- Job: covers the brittle ring magnet of a magnetic wheel against water and chips, and adds grip on wet steel.
- Magnet, on the wheel's axis: Ø28, 8 mm long.
- Steel discs either side of it: Ø31.8, inner faces 8.1 mm apart. They must still touch the plate under load.
- Pull on the plate: at least 45 N a wheel.
- On one wheel a brake pad, Ø6.8, presses up to 0.8 mm into the band.
- The wheel must run true, as travel is measured from its axle.
- Water, rust and some oil.
- 800 a year.

The band has to grip without lifting the discs off the steel. Nitrile stands water and oil, and rings sawn from tube need no mould.

Each ring is 8.1 mm long, to fill the space between the discs. Its bore is 27.6 mm, so it stretches 0.4 mm onto the magnet over wet glue and centres itself. Cut at 32 mm outside, it swells to √(32² − 27.6² + 28²) = 32.35 mm. That leaves stock to grind it true to 32 mm on its own hub.

At 32 mm it stands 0.1 mm proud of the discs. Flattening that much rubber takes roughly 10 N by estimate, well below the 45 N pull, so steel and rubber both bear. The 2 mm wall left on the magnet takes the pad's 0.8 mm.

The part in build123d (millimetres):

```python
"""Wheel band. Cut from tube, stretched onto the magnet over wet glue, and ground true on its own hub."""

from build123d import *

UP = (Align.CENTER, Align.CENTER, Align.MIN)
WHEEL_D = 32
MAGNET_T = 8
MAGNET_D = 28
MAGNET_LINE = 0.1
BAND_STRETCH = 0.4  # of its bore: it centres itself on the magnet, and swells by the stock for truing
BAND_W = MAGNET_T + MAGNET_LINE
outside = WHEEL_D
inside = MAGNET_D - BAND_STRETCH
length = BAND_W
edge = 0.0

with BuildPart() as ring:
    Cylinder(outside / 2, length, align=UP)
    Hole(inside / 2)
    if edge:
        chamfer(ring.edges().filter_by(GeomType.CIRCLE), edge)

result = ring.part
```
